Each arm of a small quadcopter needs a piece that holds its motor on the end of a level 14 mm tube, in rain; 1,200 a year. From the point where the upright motor axis crosses the tube's axis, the tube ends 16 mm away and two upright M2.5 screws cross it at 19.5 and 30.5 mm; the motor's foot sits 1 mm below the tube's axis, under a bell 28 mm across. In the tube's end sits a liner 11.9 mm across with a 0.85 mm wall; the two screws pass through its web, and the motor's leads beside it. The motor takes four M3 screws from below, two at radius 8 mm and two at 9.5 mm, square to each other and 45° off the tube, needs 8 mm free under its shaft, and sends three 1.8 mm leads into the tube; it lifts with 9.7 N and twists with 0.14 N m. Between the heads of its screws and the piece lies an aluminium plate, 28.4 mm across and 1.52 mm thick, pierced for the screws, the shaft and the rain.

A cup blended into a sleeve is awkward to machine but easy to print, so this is PA12 from powder, painted, with the motor's seat level in the printer.

The cup is 32 mm across with a 1.5 mm wall, which leaves 0.5 mm round the turning bell. Its floor is 3 mm thick. The screw holes in it are 6.1 mm wide, to take metal spacers 3 mm long. Nylon under a screw head creeps and the screw goes slack; here the clamp runs through metal: plate, spacers and motor. The spacers and the 5.7 mm screw heads would slip through the 6.1 mm holes, so it is the plate that holds the floor to the motor, which must never run without it. Three 4.4 mm drains let rain out, all away from the tube.

The sleeve is 18 mm across with a 14.2 mm bore, and overlaps the tube by 21 mm. Toward the motor it widens to 27 mm, to spread the bending into the cup. A keel below holds the two M2.5 nuts in hexagonal pockets, so one driver from above is enough. A shallow trough leads the wires from under the motor into the tube.

CAD program (CadQuery, mm):

```python
"""Motor mount."""

import math
import cadquery as cq

MOTOR_R = 185
TUBE_D = 14
LINER_D = 11.9
LINER_WALL = 0.85
TUBE_TO = 169
SLEEVE_SCREW_RS = (154.5, 165.5)
SLEEVE_D, SLEEVE_FROM, SLEEVE_SEAT = 18, 148, 8.4
SLEEVE_FLARE = [(-25, 18, 18), (-19, 19, 17.8), (-14, 22, 17.2), (-10, 27, 15.6)]  # from the motor's axis, wide, high
CUP_D, CUP_H, CUP_WALL = 32, 16, 1.5
CUP_FLOOR, MOTOR_DROP = 3, 1  # the motor's foot lies this far under the tube's axis
LIMITER_D = 6
SHAFT_RELIEF = 8
DRAIN_R = 11
MOTOR_HOLES = [(8, 45), (9.5, 135), (8, 225), (9.5, 315)]  # M3 on the usual 16 x 19 cross


def polar(r, angle):
    return r * math.cos(math.radians(angle)), r * math.sin(math.radians(angle))


def level(z):
    """A level workplane at that height."""
    return cq.Workplane("XY", origin=(0, 0, z))


mouth, stop = SLEEVE_FROM - MOTOR_R, TUBE_TO + 0.4 - MOTOR_R
screws = [(r - MOTOR_R, 0) for r in SLEEVE_SCREW_RS]

sleeve = cq.Workplane("YZ", origin=(mouth, 0, 0)).circle(SLEEVE_D / 2).extrude(SLEEVE_FLARE[0][0] - mouth)
flare = cq.Workplane("YZ")
for x, wide, high in SLEEVE_FLARE:
    flare = flare.workplane(offset=x - flare.plane.origin.x).ellipse(wide / 2, high / 2)
flare = flare.loft()

keel = (  # keel that holds the nuts
    level(-SLEEVE_SEAT - 1.4)
    .center((screws[0][0] + screws[1][0]) / 2, 0)
    .slot2D(screws[1][0] - screws[0][0] + 7.8, 7.8)
    .extrude(4)
)
nuts = (
    level(-SLEEVE_SEAT - 2)
    .pushPoints(screws)
    .polygon(6, 5.2 / math.cos(math.radians(30)))  # 5.2 across flats
    .extrude(2)
)

# seat for the tube with its lead-in, and the way for the leads
seat_r, leads_r = TUBE_D / 2 + 0.1, LINER_D / 2 - LINER_WALL + 0.2
bore = (
    cq.Workplane("XY")
    .polyline([
        (mouth, 0),
        (mouth, seat_r + 0.5),
        (mouth + 0.5, seat_r),
        (stop, seat_r),
        (stop, leads_r),
        (stop + 3, leads_r),
        (stop + 3, 0),
    ])
    .close()
    .revolve(360, (0, 0, 0), (1, 0, 0))
)
trough = (  # trough for the leads
    cq.Workplane("XY", origin=(stop, 0, -MOTOR_DROP - 1))
    .box(5.1, 7.4, MOTOR_DROP + 1, centered=(False, True, False))
)

mount = (
    cq.Workplane("XY")
    .cylinder(CUP_H, CUP_D / 2)
    .union(sleeve)
    .union(flare)
    .union(keel)
    .cut(level(CUP_H / 2).circle(CUP_D / 2 + 0.4).extrude(2))
    .cut(level(-MOTOR_DROP).circle(CUP_D / 2 - CUP_WALL).extrude(CUP_H))
    .cut(level(-MOTOR_DROP - CUP_FLOOR).circle(CUP_D / 2 - CUP_WALL).extrude(-CUP_H))
    .cut(bore)
    .cut(trough)
    .copyWorkplane(level(SLEEVE_SEAT + 1))
    .pushPoints(screws)
    .cboreHole(2.7, 5.4, 1)
    .cut(nuts)
)

openings = (  # limiters, shaft relief and drains
    cq.Workplane("XY")
    .pushPoints([polar(*hole) for hole in MOTOR_HOLES])
    .circle(LIMITER_D / 2 + 0.05)
    .pushPoints([(0, 0)])
    .circle(SHAFT_RELIEF / 2)
    .polarArray(DRAIN_R, -90, 180, 3)
    .circle(2.2)
    .extrude(-CUP_H / 2)
)

result = mount.cut(openings)
```
